The head of a strap tensioner carries the feed wheel and swings it onto the strap. Positions are from the feed shaft's axis and, across, from the base's strap wall. It turns 13° on a 12 mm pin, 10 mm behind and 26 mm above the shaft, round a boss reaching from 15.6 mm on the strap side to 10.6 mm beyond the wall. The shaft runs in two bushes, 16 mm outside and 8 mm long, and ends in a 10 mm journal. The wheel, 32 x 13 mm, lies on the strap side between 2.5 and 16 mm; the lever's fork lies beyond the wall, from 20 to 38 mm, with the shaft's 36 mm ratchet in its slit and a cam that reaches 18.4 mm from the axis. Two pawls share a 6 mm pin, 20 mm in front and 14 mm below. The base's foot is 19.5 mm below, the strap 19 mm wide. The foot ends at the wall, which is 10 mm thick; beyond it the base is open down to the sole's level, 27.5 mm below, as far as 13 mm behind the shaft. A 2.5 mm spring wire pushes the head closed. The lever needs stops at home and 90° up. The wheel's load reaches 21.5 kN. Dusty, damp sites; 3,000 a year.

Two cheeks straddle the boss, joined by a hood that covers the front and takes the spring's hook in a notch. The wheel sits near the strap side, so the near cheek takes about 70% of 21.5 kN, or 15 kN. It is 8 mm thick and the far one 8.5 mm.

The ratchet side overhangs, so a bridge runs under it to a 5.5 mm lug that supports the far ends of shaft and pawl pin. The bridge's rear face is also the lever's home stop, and a block on the far cheek stops it at 90°.

The near cheek reaches down as a guard, 20 mm from the wall. It keeps the strap in, and stands on the foot when no strap is present, which holds the wheel off the gripping teeth.

Such a shape suits investment casting, in 42CrMo4, quenched and tempered, with the bores ground and the rest powder coated. The pawl pin's hole is 5.99 mm in the cheek, for a tight fit, and 6.03 mm in the lug.

The part in CadQuery (millimetres):

```python
"""Head."""

import math
import cadquery as cq

SHAFT_Z = 27.5
PIVOT = cq.Vector(10, 26)  # behind the shaft, so that the strap's pull tightens the bite
HOLD_PIN = cq.Vector(-20, -14)
STROKE = 90
EDGE_R = 1.5
BLEND_R = 0.8
SIDE_PLAY = 0.2
NEAR_CHEEK, FAR_CHEEK, OUTRIGGER = (-24, -16), (11, 19.5), (38.5, 44)
STRAP_ROOM, STRAP_ROOF = 20, -12.5  # channel from the wall to the guard, for 19 mm strap
HOOD_X, HOOD_LIP, HOOD_BACK, EAR_R, CHEEK_R, LUG_R, NOTCH_W = -28, 11, -5.5, 12, 14.5, 7, 5
BRIDGE_X, BRIDGE_Z = 7, -25  # under the ratchet; the lever's heel meets its rear face
BUSH_D = 16
PIVOT_D = 12
FAR_D = 10
PIN_HOLE = 5.99
SLIP_HOLE = 6.03
LEVER_Y = 29
FORK_GAP = 10
FORK_FRONT = cq.Vector(3, 11.5), cq.Vector(12, 28.5)  # the edge that meets the stop
PAWL_SPRING = dict(wire=0.6, radius=3.6, pitch=0.7, start=15, coil=1120, legs=(10, 8))
HEAD_SPRING = dict(wire=2.5, radius=12.2, pitch=2.6, start=200, coil=785, legs=(11.5, 13), hook=(5.2, 95, 5))
FOOT_T = 8


def turn(point, angle):
    c, s = math.cos(math.radians(angle)), math.sin(math.radians(angle))
    return cq.Vector(point.x * c - point.y * s, point.x * s + point.y * c)


def polar(radius, angle):
    return turn(cq.Vector(radius, 0), angle)


def side(y, at=cq.Vector(0, 0)):
    """The side view's plane at y; its normal points to the strap side."""
    return cq.Workplane("XZ", origin=(at.x, y, at.y))


def circle(centre, radius=0):
    return centre.x, centre.y, radius


def tangent(a, b):
    """Ends of the straight run from circle a to circle b."""
    start, end = cq.Vector(*a[:2]), cq.Vector(*b[:2])
    way = end - start
    out = turn(way.normalized(), -math.degrees(math.acos((a[2] - b[2]) / way.Length)))
    return start + out * a[2], end + out * b[2]


def outline(plane, *circles):
    """The wire of a belt laid anticlockwise round circles; a negative radius is a hollow, 0 a corner."""
    runs = [tangent(a, b) for a, b in zip(circles, circles[1:] + circles[:1])]
    rim = plane.moveTo(runs[0][0].x, runs[0][0].y)
    for (_, end), (following, _) in zip(runs, runs[1:] + runs[:1]):
        rim = rim.lineTo(end.x, end.y)
        if (following - end).Length > 1e-6:
            rim = rim.tangentArcPoint((following.x, following.y), relative=False)
    return rim.close()


def plate(circles, near, far, round_at=None, radius=EDGE_R):
    """A side view drawn out from y = near to far, with the edges of the selected end faces rounded."""
    solid = outline(side(far), *circles).extrude(far - near)
    if round_at:
        solid = solid.faces(round_at).edges().fillet(radius)
    return solid


def bore(at, d, near, far):
    return side(far, at).circle(d / 2).extrude(far - near)


def edges_at(part, *points):
    edges = part.edges().vals()
    return [min(edges, key=lambda e: e.distance(cq.Vertex.makeVertex(*point))) for point in points]


def leg(spring, end, along=0):
    """A point on the bearing side of a torsion spring's first (0) or last (1) leg, from the coil's centre."""
    angle = spring["start"] + end * spring["coil"]
    return turn(cq.Vector(spring["radius"] + spring["wire"] / 2, along if end else -along), angle)


GAP_Y = LEVER_Y - FORK_GAP / 2, LEVER_Y + FORK_GAP / 2


def head_casting():
    """About the shaft's axis."""
    top, floor, deck = PIVOT.y + EAR_R, BRIDGE_Z, HOLD_PIN + leg(PAWL_SPRING, 0, 6.7)
    ridge, brow = (-7, top - 5, 5), (HOOD_X + 3, 17, 3)
    crown = [(0, 0, CHEEK_R), (CHEEK_R + 8, 10, -8), circle(PIVOT, EAR_R), ridge, brow]
    guard = (-9.5, FOOT_T - SHAFT_Z + 2.5, 2.5)  # stands on the foot, so that the wheel stays off the plug
    keel = [(-14, floor + 3, 3), (BRIDGE_X, floor + 3, 3)]
    head = plate([guard, *crown, (HOOD_X + 3, HOOD_LIP + 2, 3)], *NEAR_CHEEK, round_at="<Y or >Y")
    head = head.cut(
        cq.Workplane(origin=(0, -STRAP_ROOM, STRAP_ROOF - 10)).box(50, 10, 10, centered=(True, False, False))
    )
    head = head.union(plate([*keel, *crown, (HOOD_X + 5, HOLD_PIN.y, 5)], *FAR_CHEEK, round_at="<Y or >Y"))
    head = head.union(
        plate(
            [(HOOD_X, HOOD_LIP, 0), (HOOD_X + 6, HOOD_LIP, 0), (HOOD_BACK, 30, 0), (HOOD_BACK, top, 0), ridge, brow],
            NEAR_CHEEK[1] - EDGE_R,
            FAR_CHEEK[0] + EDGE_R,
        )
    )
    # notch in which the spring hooks over the hood
    knee_r = HEAD_SPRING["hook"][0] - HEAD_SPRING["wire"] / 2
    knee = PIVOT + leg(HEAD_SPRING, 0, HEAD_SPRING["legs"][0]) + polar(knee_r, HEAD_SPRING["start"])
    head = head.cut(
        plate(
            [circle(PIVOT + leg(HEAD_SPRING, 0)), (0, top + 2, 0), (-20, top + 2, 0), (-20, 29.5, 0), circle(knee, -knee_r)],
            FAR_CHEEK[0] - NOTCH_W,
            FAR_CHEEK[0],
        )
    )
    # bridge and outrigger, which carry the far ends of shaft and pawl pin; the pawl springs bear on the bridge
    head = head.union(
        plate(
            [circle(deck), circle(HOLD_PIN + leg(PAWL_SPRING, 0, 11)), (-11, floor, 0), (BRIDGE_X, floor, 0), (BRIDGE_X, deck.y, 0)],
            FAR_CHEEK[1] - EDGE_R,
            OUTRIGGER[0],
        )
    )
    head = head.union(plate([*keel, (0, 0, 10.5), circle(HOLD_PIN, LUG_R)], *OUTRIGGER, round_at=">Y"))
    # stop for the lever's up stroke
    inner, outer = (turn(p, STROKE) for p in FORK_FRONT)
    low, high = (inner + (outer - inner) * share for share in (0.4, 0.7))
    head = head.union(
        plate(
            [circle(low), circle(high), (-25, high.y, 0), (-25, 4, 0), (low.x, 4, 0)],
            FAR_CHEEK[1],
            GAP_Y[0] - SIDE_PLAY,
        )
    )
    blends = edges_at(
        head,
        (0, -STRAP_ROOM, STRAP_ROOF),
        *[(-14, y, 20) for y in (NEAR_CHEEK[1], FAR_CHEEK[0])],
        *[(0, y, deck.y) for y in (FAR_CHEEK[1], OUTRIGGER[0])],
    )
    return head.newObject(blends).fillet(BLEND_R)


SHAFT = cq.Vector(0, 0)

head = (
    head_casting()
    .cut(bore(PIVOT, PIVOT_D, NEAR_CHEEK[0], FAR_CHEEK[1]))
    .cut(bore(SHAFT, BUSH_D, NEAR_CHEEK[0], FAR_CHEEK[1]))
    .cut(bore(SHAFT, FAR_D, *OUTRIGGER))
    # the pawl pin is tight in the cheek alone, and is driven out from the strap side with the head lifted
    .cut(bore(HOLD_PIN, PIN_HOLE, *FAR_CHEEK))
    .cut(bore(HOLD_PIN, SLIP_HOLE, *OUTRIGGER))
)

result = head
```
